- Lifts one corner of a racing quadcopter. Turns anticlockwise seen from above.
- Diameter 4 inches (101.6 mm).
- Thrust 4.7 N at about 21,000 rpm, with 0.052 N m to drive it.
- Datum: the flat top of the motor, 27.5 mm across, on its axis.
- Stud: 5 mm across, plain up to z 4.5, threaded M5 from z 6.1 to its end at z 12.8, with a 0.6 mm chamfer there. The nut above, 11 mm across flats, needs 5 mm of full thread.
- Must run true and survive knocks against gates.
- The moulding shop can't fill edges thinner than 0.6 mm.
- 1,200 a year.

Knocks call for a tough plastic, and twisted blades for a mould: polycarbonate, injection moulded.

The stud sets the hub's height. The thread starts at z 6.1 and the nut needs 5 mm of it, so 7 mm fits. The lowest 3 mm of the bore is a straight 5.07 mm land on the stud's plain root; above it the bore widens with 1 degree of draft. Three pockets from below leave walls of about 1.3 mm beside them in the 12.6 mm hub, so it cools more evenly. Between and above the blades the hub's outside narrows upward by 1 degree. Under the blades only the lower mould half can shape it, up to 5 mm high, and there that draft would be an undercut of about 0.09 mm. So the wall under each blade widens upward by 1 degree instead, from 12.6 mm across at the foot. It runs just past the blade's edges, and its sides slope, so that the mould halves close there without rubbing.

There are three blades. At 36 mm radius they stand at 20 degrees, which is 81 mm of pitch. They thin from about 2 mm at the hub to 1.3 mm outboard, with a 0.6 mm trailing edge. A blade of about 0.9 g, centred at 26 mm, pulls with 113 N at 21,000 rpm; on some 17 mm² at the root that is 7 MPa. The pull acts about 1 mm above the root's middle and bends the blade down with some 113 N mm; the blade's share of the thrust, 1.6 N about 30 mm out from the hub, bends it up with 48 N mm. The remaining 65 N mm, on a section modulus of about 4.5 mm³, add 14 MPa. The sum, 21 MPa, is about a third of polycarbonate's 60 MPa.

The part in CadQuery (millimetres):

```python
"""Propeller CCW."""

import math
import cadquery as cq

STUD_D = 5
PROP_R, HUB_D, HUB_H, DRAFT = 50.8, 12.6, 7, 1
HUB_BORE, HUB_LAND = STUD_D + 0.07, 3  # a straight, reamed land centres the hub on the stud's plain root
CORE_R, CORE_W, CORE_ARC, HUB_FLOOR = 4.45, 1.2, 60, 1.5  # pockets under the hub
CAMBER, FOIL = 0.05, [(0, 0), (0.02, 1.1), (0.3, 0.95), (0.7, 1.1), (0.99, 1.3), (1, 0)]  # control points: along the chord, share of the thickness
NOSE_LAND, BLADE_LAND = 0.2, 0.6  # a round nose; the trailing edge and the outer sections are as thin as polycarbonate fills
BLADE = [  # radius; leading edge y, z; trailing edge y, z; thickness
    (4, 2.8, 5.4, -2.8, 1.1, 2.4),
    (7, 4.3, 5.9, -4.4, 0.9, 2.1),
    (10, 5.8, 6.7, -6.1, 0.9, 1.8),
    (14, 6.8, 7.4, -7.1, 1.0, 1.6),
    (20, 7.2, 7.8, -7.1, 1.4, 1.45),
    (28, 7.0, 7.5, -6.5, 2.0, 1.35),
    (36, 6.3, 6.7, -5.7, 2.4, 1.3),
    (44, 5.3, 5.6, -4.7, 2.5, 1.3),
    (52, 4.2, 4.6, -3.9, 2.2, 1.3),
]
TIP_R = 6  # the leading corner is rounded
ROOT_WALL = [(-3.8, 0), (4.1, 0), (3.7, 5.75), (-3.7, 0.9)]  # y, z of the hub's wall under a blade; its top lies inside the blade


def camber(row, u):
    """A point of a blade section's middle line; u runs from the trailing edge (0) to the leading edge (1)."""
    _, lead_y, lead_z, trail_y, trail_z, _ = row
    return cq.Vector(trail_y + (lead_y - trail_y) * u, trail_z + (lead_z - trail_z) * u + 4 * CAMBER * (lead_y - trail_y) * u * (1 - u))


def blade():
    sections = []
    for row in BLADE:
        points = [(camber(row, u), (share * row[5] or (NOSE_LAND if u else BLADE_LAND)) / 2) for u, share in FOIL]
        back, face = ([(middle.x, middle.y + side * half) for middle, half in points] for side in (1, -1))
        section = (
            cq.Workplane("YZ", origin=(row[0], 0, 0))
            .bezier(back)
            .lineTo(*face[-1])
            .bezier(face[::-1])
            .close()
        )
        sections.append(section.val())
    # The tip follows the disc
    corner = (
        cq.Workplane("XY")
        .polyline([(30, 9), (PROP_R + 5, 3.2), (PROP_R + 5, 30), (30, 30)])
        .close()
        .extrude(2 * HUB_H)
    )
    plan = (
        cq.Workplane("XY")
        .circle(PROP_R)
        .extrude(2 * HUB_H)
        .rotate((0, 0, 0), (0, 0, 1), 180)  # keeps the disc's seam away from the rounded corner
        .cut(corner)
        .edges("|Z")
        .edges(cq.selectors.BoxSelector((PROP_R - 2, 1, -1), (PROP_R + 5, 9, 2 * HUB_H + 1)))
        .fillet(TIP_R)
    )
    return cq.Workplane(obj=cq.Solid.makeLoft(sections)).intersect(plan)


def root_wall():
    """The hub's wall under a blade: the lower mould half forms it, so it widens upward."""
    wall = cq.Solid.makeCone(HUB_D / 2, HUB_D / 2 + HUB_H * math.tan(math.radians(DRAFT)), HUB_H)
    profile = cq.Workplane("YZ", origin=(HUB_D / 4, 0, 0)).polyline(ROOT_WALL).close().extrude(HUB_D / 2)
    return cq.Workplane(obj=wall).intersect(profile)


def hub_cores():
    """From below: the bore's land, and three pockets that keep the hub's wall even."""
    cores = cq.Workplane("XY").circle(HUB_BORE / 2).extrude(HUB_LAND)
    inner, outer = CORE_R - CORE_W / 2, CORE_R + CORE_W / 2
    c, s = math.cos(math.radians(CORE_ARC / 2)), math.sin(math.radians(CORE_ARC / 2))
    pocket = (
        cq.Workplane("XY")
        .moveTo(outer * c, -outer * s)
        .threePointArc((outer, 0), (outer * c, outer * s))
        .tangentArcPoint((inner * c, inner * s), relative=False)
        .threePointArc((inner, 0), (inner * c, -inner * s))
        .tangentArcPoint((outer * c, -outer * s), relative=False)
        .close()
        .extrude(HUB_H - HUB_FLOOR, taper=DRAFT)
    )
    for angle in (60, 180, 300):
        cores = cores.union(pocket.rotate((0, 0, 0), (0, 0, 1), angle))
    return cores


propeller = cq.Workplane(obj=cq.Solid.makeCone(HUB_D / 2, HUB_D / 2 - HUB_H * math.tan(math.radians(DRAFT)), HUB_H))
wall, foil = root_wall(), blade()
for angle in (0, 120, 240):
    propeller = propeller.union(wall.rotate((0, 0, 0), (0, 0, 1), angle))
    propeller = propeller.union(foil.rotate((0, 0, 0), (0, 0, 1), angle))
propeller = propeller.cut(hub_cores())
bore = cq.Solid.makeCone(
    HUB_BORE / 2,
    HUB_BORE / 2 + (HUB_H - HUB_LAND) * math.tan(math.radians(DRAFT)),
    HUB_H - HUB_LAND,
    pnt=cq.Vector(0, 0, HUB_LAND),
)
propeller = propeller.cut(cq.Workplane(obj=bore))

result = propeller
```
